Design the tube in which an autosampler's 3 mm probe is rinsed. Liquid enters at the bottom, rises past the probe and spills over the top into a polypropylene cup. At least 100 mm of the probe must be rinsed. The controller stops the tip 10 above the tube's floor.

Datum: the cup's underside, z up.
- The cup has a 12 mm hole from z 0 to 15 and a 17 mm well above that. Its rim is at 43, and the spill edge must be well below it. The joint must be tight for good.
- Below z 0 a springy fork, bored 12.7 and 22 high, holds the tube upright. It must pull out by hand.
- The inlet elbow has an M6 x 1 taper thread, 4 long, and hangs 9.5 below the tube's end. The drip tray is at z -104.3.

Dilute nitric acid, no metal. 800 a year.

The depth comes first: 100 mm rinsed plus 10 under the tip makes 110. The space allows more. With the lower end at z -93, the elbow clears the tray by 1.8. With the spill edge at 35 and a floor 8 thick, the bore is 120 deep and rinses 110.

The bore is 9, which leaves 3 mm round a centred probe for liquid and for a little error in position. Outside, the tube is 12.79 below the cup and 12.09 inside it. Each is 0.09 over its hole, so the fork grips and the cup's neck is tight for spin welding. The step between them seats against the cup. The thinnest wall is 1.5.

Polypropylene stands the acid and welds to the cup. The part is turned from rod. The bore is over thirteen diameters deep, so it is drilled in pecks. The M6 inlet goes through the floor.

The model, in build123d:

```python
"""Rinse tube."""

from build123d import *

PRESS = 0.09  # interference of fits in plastics
CUP_NECK = 12
STEM_D, STEM_BORE, STEM_LOW, STEM_HIGH, STEM_FLOOR = 12.7, 9, -93, 35, 8
FEED = dict(d=6.4, bore=3.2, bend=11, stem=3.6, barb=4.4, way=2.4, thread=6, level=20)
Z = Vector(0, 0, 1)
UP = (Align.CENTER, Align.CENTER, Align.MIN)


def facing(at, way, x_way=None):
    """The place at a point whose z runs along way."""
    return Location(Plane(Vector(at), x_dir=x_way, z_dir=way))


def rod(at, way, d, length, mode=Mode.ADD):
    with Locations(facing(at, way)):
        Cylinder(d / 2, length, align=UP, mode=mode)


def drill(points, way, d, depth):
    for at in points:
        rod(at, way, d, depth, Mode.SUBTRACT)


with BuildPart() as tube:
    rod((0, 0, 0), -Z, STEM_D + PRESS, -STEM_LOW)
    rod((0, 0, 0), Z, CUP_NECK + PRESS, STEM_HIGH)
    chamfer(tube.edges().group_by(Axis.Z)[0] + tube.edges().group_by(Axis.Z)[-1], 0.4)
    drill([(0, 0, STEM_HIGH)], -Z, STEM_BORE, STEM_HIGH - STEM_LOW - STEM_FLOOR)
    drill([(0, 0, STEM_LOW)], Z, FEED["thread"], STEM_FLOOR)

result = tube.part
```
